Design the mounting for one of the two swivel casters that steady the nose of a driverless stacker.

- Datum: the caster's swivel axis.
- The caster's head plate is 135 mm across the truck and 108 mm along it. Its top is 175 mm above the floor, and it has four 11 mm holes on 105 × 80 mm.
- Two upright 12 mm steel plates of the chassis stand either side. Their facing sides are 111 mm inboard and 85 mm outboard of the axis.
- Load: up to 3.9 kN upwards, the caster's rating.
- The space above is free for 95 mm; cables run over it.
- The caster is a wear part. It must come off from below with hand tools, and nobody can reach the top side.
- 600 a year.

The chassis plates are 196 mm apart, so a flat plate welded between them is the shortest bridge. It is S355, 12 mm thick and 116 mm wide, a little wider than the caster's head.

Taken as a beam that merely rests on its ends, it sees 3.9 kN × 111 × 85 / 196 = 188 N·m. Over a section modulus of 116 × 12² / 6 = 2,784 mm³ that is 67 MPa, of 355. The welded ends lower it further.

Because the top can't be reached, loose nuts are out. The four holes are threaded M10 in the plate itself, which gives 12 mm of thread, more than the screw's diameter. They are drilled in a jig so that any replacement caster fits. The outline is cut by laser, and the plate is painted with the chassis.

The part in build123d (millimetres):

```python
"""Caster plate."""

from build123d import *

RAIL_X = 368
MAST_SHIM_T = 2
FRAME_X = RAIL_X + MAST_SHIM_T
PLATE_T = 12
WELL_X = 162
CASTER_X = 285
CASTER_HOLES = [(x, y) for x in (-52.5, 52.5) for y in (-40, 40)]
ADD = Mode.ADD
CUT = Mode.SUBTRACT


def block(xs, ys, zs, mode=ADD):
    """A box between two values on each axis."""
    with Locations(tuple(sum(span) / 2 for span in (xs, ys, zs))):
        Box(*(abs(b - a) for a, b in (xs, ys, zs)), mode=mode)


def rounds(d, start, end, at=((0, 0),), plane=Plane.XY, mode=ADD):
    """Round bosses at points of a plane, from start to end along its normal."""
    with Locations(*[plane.location * Pos(u, v, (start + end) / 2) for u, v in at]):
        Cylinder(d / 2, abs(end - start), mode=mode)


def holes(d, start, end, at=((0, 0),), plane=Plane.XY):
    rounds(d, start, end, at, plane, CUT)


with BuildPart() as plate:
    block((WELL_X + PLATE_T - CASTER_X, FRAME_X - CASTER_X), (-58, 58), (0, PLATE_T))
    holes(10, 0, PLATE_T, CASTER_HOLES)

result = plate.part
```
